- Holds a corner radar on the left of a driverless vehicle's nose and aims it 62° outward from straight ahead, level.
- Datum: the middle of the pod's front face, on the radar's axis; depth runs inward.
- Radar: 62 × 46 × 16 mm, 80 g, with its cable at the back.
- Lid: 88 × 74 mm, lies on the front face; its 71.4 × 55.4 mm spigot reaches 3 mm deep.
- Nose skin: a rounded, raked corner of about 150 mm radius, with a 14 mm cable hole on the axis. The pod is to sit on the painted skin without screws.
- Room: the nose panel ends 118 mm below the axis and 84 mm above it.
- Sun, rain, and brushes with hedges and walls.
- 200 a year.

The back must match a corner that is both rounded and raked, and only 200 are needed. Printing gives that shape without a mould, and ASA stands sun and rain.

The back follows the skin with a 0.2 mm gap for glue, so the whole foot bonds. The pod is 82 mm high, well inside the panel's edges.

In front is a pocket of 72 × 56 × 20 mm. It leaves 5 mm round the radar, and 1 mm between radar and spigot. A rim remains round the pocket for the lid. A 12 mm hole behind takes the cable to the one in the skin.

The forward flank slopes back by 42 mm over 58 mm of depth, but that is measured along the radar's axis. As the pod is turned by 62°, the flank looks almost straight ahead, only 8° off, so a hedge can catch on it instead of sliding over. The glued foot has to take that push: 300 N on its 110 cm² or so is a mean of under 0.03 MPa, which glue and sound paint bear easily. Most edges are rounded to 11 mm. The pod is printed face down on supports, then filled and painted.

The model, in FreeCAD:

```python
"""Left radar pod."""

import math
import FreeCAD as App
import Part
from FreeCAD import Vector

DECK_Z, SEAL_H, ROOF_Z = 570, 10, 1695
BASE_Z = DECK_Z + SEAL_H
HALF_W = 485
BOND = 0.2
NOSE_Y, NOSE_REAR_Y, NOSE_RAKE, NOSE_DRAFT = -343, 241, 12.7, 1.5
NOSE_CROWN_R, NOSE_CORNER_R, NOSE_TOP_CORNER_R = 8000, 150, 165
RADAR_AT, RADAR_TURN, RADAR_POD_H, RADAR_LID = (491, -275, 698), 62, 82, (88, 74, 24)
X, Y, Z = Vector(1, 0, 0), Vector(0, 1, 0), Vector(0, 0, 1)


def slope(angle):
    return math.tan(math.radians(angle))


def rod(d, start, way, length):
    return Part.makeCylinder(d / 2, length, Vector(*start), way)


def plan(z, front, crown_r, front_r, side):
    """A level outline: a crowned front, sides through the two (x, y) points of side, and rounded front corners."""
    (x0, y0), (x1, y1) = side
    lean = math.atan2(x1 - x0, y1 - y0)
    inward = Vector(-math.cos(lean), math.sin(lean), 0)
    along = Vector(math.sin(lean), math.cos(lean), 0)
    crown = Vector(0, front + crown_r, 0)
    start = Vector(x0, y0, 0) + inward * front_r
    ahead = (crown - start).dot(along)
    centre = start + along * (ahead - math.sqrt(ahead**2 - (crown - start).Length ** 2 + (crown_r - front_r) ** 2))
    out = (centre - crown).normalize()
    bow = [centre + way * front_r for way in (out, (out - inward).normalize(), inward * -1)]
    end = Vector(x1, y1, 0)

    def flip(p):
        return Vector(-p.x, p.y, p.z)

    runs = [
        [flip(bow[0]), Vector(0, front, 0), bow[0]],
        bow,
        [bow[-1], end],
        [end, flip(end)],
        [flip(end), flip(bow[-1])],
        [flip(p) for p in bow[::-1]],
    ]
    edges = []
    for run in runs:
        points = [p + Z * z for p in run]
        curve = Part.LineSegment(*points) if len(points) == 2 else Part.Arc(*points)
        edges.append(curve.toShape())
    return Part.Wire(edges)


def nose_front(z):
    return NOSE_Y + (z - BASE_Z) * slope(NOSE_RAKE)


def nose_side(y):
    return HALF_W - (NOSE_REAR_Y - y) * slope(NOSE_DRAFT)


def nose_plan(z, inset=0.0, rear=NOSE_REAR_Y + 60):
    corner = NOSE_CORNER_R + (NOSE_TOP_CORNER_R - NOSE_CORNER_R) * (z - BASE_Z) / (ROOF_Z - BASE_Z)
    front = nose_front(z) + inset / math.cos(math.radians(NOSE_RAKE))
    side = [(nose_side(y) - inset, y) for y in (0, rear)]
    return plan(z, front, NOSE_CROWN_R - inset, corner - inset, side)


def nose_body(inset=0.0):
    """The raked nose, or what lies inset inside its skin; it runs on past its upper, lower and rear edges."""
    return Part.makeLoft([nose_plan(z, inset) for z in (BASE_Z - 60, ROOF_Z + 40)], True, True)


def panel(width, height, depth, radius):
    """A block with rounded upright edges, centred on the origin and reaching depth below it."""
    block = Part.makeBox(width, height, depth, Vector(-width / 2, -height / 2, -depth))
    upright = [e for e in block.Edges if abs(e.CenterOfMass.z + depth / 2) < 0.01]
    return block.makeFillet(radius, upright)


def aimed(point, turn):
    """A place whose z looks ahead, turned to the left by turn; its y points up."""
    return App.Placement(Vector(*point), App.Rotation(Z, turn) * App.Rotation(X, 90))


RADAR = aimed(RADAR_AT, RADAR_TURN)
RADAR_ROOM = (72, 56, 20)

half = RADAR_LID[0] / 2 + 3
outline = [(half, 0), (-half, 0), (-half - 42, -58), (-half - 28, -125), (half + 4, -125)]
profile = Part.makePolygon([Vector(x, -RADAR_POD_H / 2, z) for x, z in outline + outline[:1]])
pod = Part.Face(profile).extrude(Y * RADAR_POD_H)
pod = pod.makeFillet(11, [e for e in pod.Edges if -124 < e.CenterOfMass.z < -0.01])
top = max(pod.Faces, key=lambda f: f.CenterOfMass.z)
pod = pod.makeChamfer(1, top.Edges)
pod = pod.fuse(rod(14, (half - 2, 6, -14), X, 8)).removeSplitter()
pod = pod.cut(nose_body(-BOND).transformed(RADAR.inverse().toMatrix()))
pod = pod.cut(panel(*RADAR_ROOM, 5))
pod = pod.cut(Part.makeCylinder(6, 100, Vector(0, 0, -100)))

result = pod.removeSplitter()
Part.show(result)
```
